- Covers and screens a charge amplifier on top of a press housing. IP54, oil mist, knocks from tools.
- Datum: a point on the housing's flat top, midway between two blind M3 threads 40 mm apart across the press.
- Board: 29 x 31 mm with 5 mm corner radii, centred 3 mm ahead, its top 6.6 mm above the housing. Parts and leads need 20 mm above it.
- The sensor's lead rises through a 13 mm hole, 12.5 mm ahead.
- Connector: M12, facing rearward, axis 18 mm up. Its 30 mm square flange has four M3 screws on 22 mm and its own O-ring; a 12 mm body reaches 7 mm in.
- Gasket: 1 mm rubber, to be squeezed to 0.8.
- Room: 60 x 60 mm, 45 high. 300 a year.

The amplifier handles tiny charges, so the cap is metal all round. At 300 a year I mill it from solid 6061 in three set-ups rather than pay for a die.

From above it is a 50 mm circle with a flat cut 20 mm behind the centre. The flat is just 30 mm wide, the width of the connector's flange. The pocket, 31 x 33 mm with 6 mm corners, leaves 1 mm round the board and 25 mm above it, under a 3 mm roof. Behind the connector the wall is 6.5 mm, thick enough for blind M3 threads that open no leak into the pocket.

Underneath, a rebate 35 mm wide and 0.8 mm deep takes the gasket. The cap's two screws stand outside it, where metal meets metal, so tightening them always gives the same squeeze, and their holes lie outside the seal. Their heads are sunk in 6 mm counterbores.

The part in CadQuery (millimetres):

```python
"""Amplifier cap."""

import math

import cadquery as cq

PITCH = {2.5: 0.45, 3: 0.5, 4: 0.7, 5: 0.8, 6: 1, 8: 1.25, 10: 1.5, 12: 1.75, 16: 2}  # ISO 261, coarse
CLEARANCE = {2.5: 2.7, 3: 3.4, 4: 4.5, 5: 5.5, 6: 6.6, 8: 9, 12: 13.5}
EDGE = 0.5  # chamfer round the top; a thread's mouth is wider than the thread by as much, in diameter

GASKET_GAP = 0.8
CAP_D = 50
CAP_L = 45
CAP_H = 35
CAP_FLAT_Y = CAP_L - CAP_D / 2
CAP_SCREW_X, CAP_M, CAP_COUNTERBORE = 20, 3, (6, 4.5)
CAP_REBATE_W = 35  # for the gasket; the cap stands on metal at its screws
POCKET_W, POCKET_L, POCKET_R, POCKET_Y, POCKET_TOP = 31, 33, 6, -3, 32
SOCKET_Z = 18
SOCKET_HOLE_D = 12.2
SOCKET_PITCH = 22
SOCKET_TAIL_L = 7
SOCKET_THREAD = (3, 4.3, PITCH[3], 0.8)


def tap_drill(m, depth, pitch=None, under=None):
    """Diameter and depth of the hole under a thread; it goes three pitches further, unless under says how far."""
    pitch = pitch or PITCH[m]
    return round(m - pitch + 0.01, 1), depth + (under or 3 * pitch)


def tapped(m, depth, pitch=None, under=None):
    """Cutter for a countersunk, tapped hole, from the origin along +z."""
    drill_d, drill_depth = tap_drill(m, depth, pitch, under)
    return (
        cq.Workplane("XZ")
        .polyline([
            (0, 0),
            ((m + EDGE) / 2, 0),
            (m / 2, EDGE / 2),
            (m / 2, depth),
            (drill_d / 2, depth),
            (drill_d / 2, drill_depth),
            (0, drill_depth + 0.3 * drill_d),
        ])
        .close()
        .revolve(360, (0, 0), (0, 1))
        .val()
    )


flat_x = math.sqrt((CAP_D / 2) ** 2 - CAP_FLAT_Y**2)
cap = (
    cq.Workplane("XY")
    .moveTo(-flat_x, CAP_FLAT_Y)
    .threePointArc((0, -CAP_D / 2), (flat_x, CAP_FLAT_Y))
    .close()
    .extrude(CAP_H)
    .faces(">Z")
    .edges()
    .chamfer(EDGE)
)

rebate = cq.Workplane("XY").box(CAP_REBATE_W, CAP_D, GASKET_GAP, centered=(True, True, False))
pocket = (
    cq.Workplane("XY")
    .box(POCKET_W, POCKET_L, POCKET_TOP, centered=(True, True, False))
    .edges("|Z")
    .fillet(POCKET_R)
    .translate((0, POCKET_Y, 0))
)
cap = cap.cut(rebate).cut(pocket)

cap = (
    cap.faces(">Z")
    .workplane(origin=(0, 0, CAP_H))
    .pushPoints([(-CAP_SCREW_X, 0), (CAP_SCREW_X, 0)])
    .cboreHole(CLEARANCE[CAP_M], *CAP_COUNTERBORE)
)

# the socket's plane looks into the cap from its flat
socket = cq.Workplane("XZ", origin=(0, CAP_FLAT_Y, SOCKET_Z))
socket_hole = socket.circle(SOCKET_HOLE_D / 2).extrude(SOCKET_TAIL_L)
thread = tapped(*SOCKET_THREAD)
socket_screws = socket.rarray(SOCKET_PITCH, SOCKET_PITCH, 2, 2).eachpoint(
    lambda loc: thread.moved(loc), useLocalCoordinates=True
)
cap = cap.cut(socket_hole).cut(socket_screws)

result = cap
```
